Behind a polisher's carriage, the guides and air cylinders of the rear heads need a cover against slurry and hands. Measured from the beam's axis and the floor, it is held at two end plates, whose outer faces are at x = ±809 mm, by M6 screws at y = 260 (z = 1,270) and y = 470 (z = 1,080 and 1,460). Between the plates the frame starts at a cross plate at y = 215, and above the shelf it ends at y = 500. The shelf inside reaches x = ±807 and y = 556 with 40 mm cut off its corners at 45°, and its underside is at z = 1,030. The tops of the heads' drums below are at z = 893 when raised and 773 when lowered. A hood begins above at z = 1,555. A cable tray runs behind at y = 600, with its underside at z = 1,375, and stays in place when the cover comes off. Forty a year; the laser takes 3 m.

The tray leaves only 40 mm behind the cover, so it can't be drawn straight back. It has to slide down 190 mm, until its top is below z = 1,375, and then out under the tray with the heads lowered. The heads rise when the power is cut, so the air is locked off once they are down, before anyone reaches in. An edge turned in at the top of the ends would catch on the frame on the way down; along the back there is room for one.

What remains is one strip of 2 mm DC01, 525 mm high, with four upright bends of 45° that follow the shelf 2 mm outside it, and 3.7 mm at its cut corners. The bends stiffen only the ends of the long back. Between them lie 1.54 m of sheet, which, if left flat, a push of 100 N in the middle bows by about 26 mm, enough to let fingers in over the top. So the back has a 25 mm edge turned in along its top, ending 30 mm short of the bends; the same push then bows it about 5 mm, and the edge passes the frame with 35 mm to spare. A notch at each end of the edge, 3 mm wide and 6 mm deep, lets it bend without tearing the sheet beside it. The blank is about 2.27 m long, which fits the laser, and weighs about 19 kg, so two people can lift it off.

Three 7.5 mm holes in each end take the M6 screws, with play for the welded end plates. The sheet is laser-cut, bent and painted.

The model, in CadQuery:

```python
"""Rear cover, drawn turned half round: its back is at y = -560, so the brief's y is -y here."""

import math
import cadquery as cq

BEND_R = 2.5
COVER_T, COVER_HALF, COVER_Y, COVER_Z, COVER_CORNER = 2, 811, 560, 1030, 40
HOOD_Z = 1555
APRON_Y = 215
COVER = [(-COVER_HALF, -APRON_Y), (-COVER_HALF, COVER_CORNER - COVER_Y), (COVER_CORNER - COVER_HALF, -COVER_Y)]
COVER += [(-x, y) for x, y in COVER[::-1]]
MITRE = COVER_T * math.tan(math.radians(45 / 2))
INSIDE = [
    (COVER_T - COVER_HALF, -APRON_Y),
    (COVER_T - COVER_HALF, COVER_CORNER - COVER_Y + MITRE),
    (COVER_CORNER - COVER_HALF + MITRE, COVER_T - COVER_Y),
]
INSIDE += [(-x, y) for x, y in INSIDE[::-1]]
COVER_SCREWS = [(260, 1270), (470, 1080), (470, 1460)]
EDGE_W, EDGE_HALF, NOTCH_W, NOTCH_H = 25, COVER_HALF - COVER_CORNER - 30, 3, 6
TOP_EDGE = [
    (EDGE_W - COVER_Y, HOOD_Z),
    (-COVER_Y, HOOD_Z),
    (-COVER_Y, HOOD_Z - NOTCH_H),
    (COVER_T - COVER_Y, HOOD_Z - NOTCH_H),
    (COVER_T - COVER_Y, HOOD_Z - COVER_T),
    (EDGE_W - COVER_Y, HOOD_Z - COVER_T),
]


def block(points, radius):
    """A block as high as the cover, its corners rounded except at the open front."""
    return (
        cq.Workplane("XY", origin=(0, 0, COVER_Z))
        .polyline(points).close()
        .extrude(HOOD_Z - COVER_Z)
        .edges("|Z and (not >Y)").fillet(radius)
    )


def make_rear_cover():
    piece = block(COVER, BEND_R + COVER_T).cut(block(INSIDE, BEND_R))

    # leaves a notch at each end of the turned edge
    notch = cq.Workplane("XY", origin=(0, -COVER_Y, HOOD_Z)).box(
        2 * (EDGE_HALF + NOTCH_W), 4 * COVER_T, 2 * NOTCH_H
    )
    piece = piece.cut(notch)

    # stiffens the long back
    top_edge = (
        cq.Workplane("YZ")
        .polyline(TOP_EDGE).close()
        .extrude(EDGE_HALF, both=True)
        .edges(cq.selectors.NearestToPointSelector((0, -COVER_Y, HOOD_Z)))
        .fillet(BEND_R + COVER_T)
        .edges(cq.selectors.NearestToPointSelector((0, COVER_T - COVER_Y, HOOD_Z - COVER_T)))
        .fillet(BEND_R)
    )
    piece = piece.union(top_edge)

    side_screws = (
        cq.Workplane("YZ")
        .pushPoints([(-y, z) for y, z in COVER_SCREWS])
        .circle(7.5 / 2)
        .extrude(COVER_HALF, both=True)
    )
    return piece.cut(side_screws)


result = make_rear_cover()
```
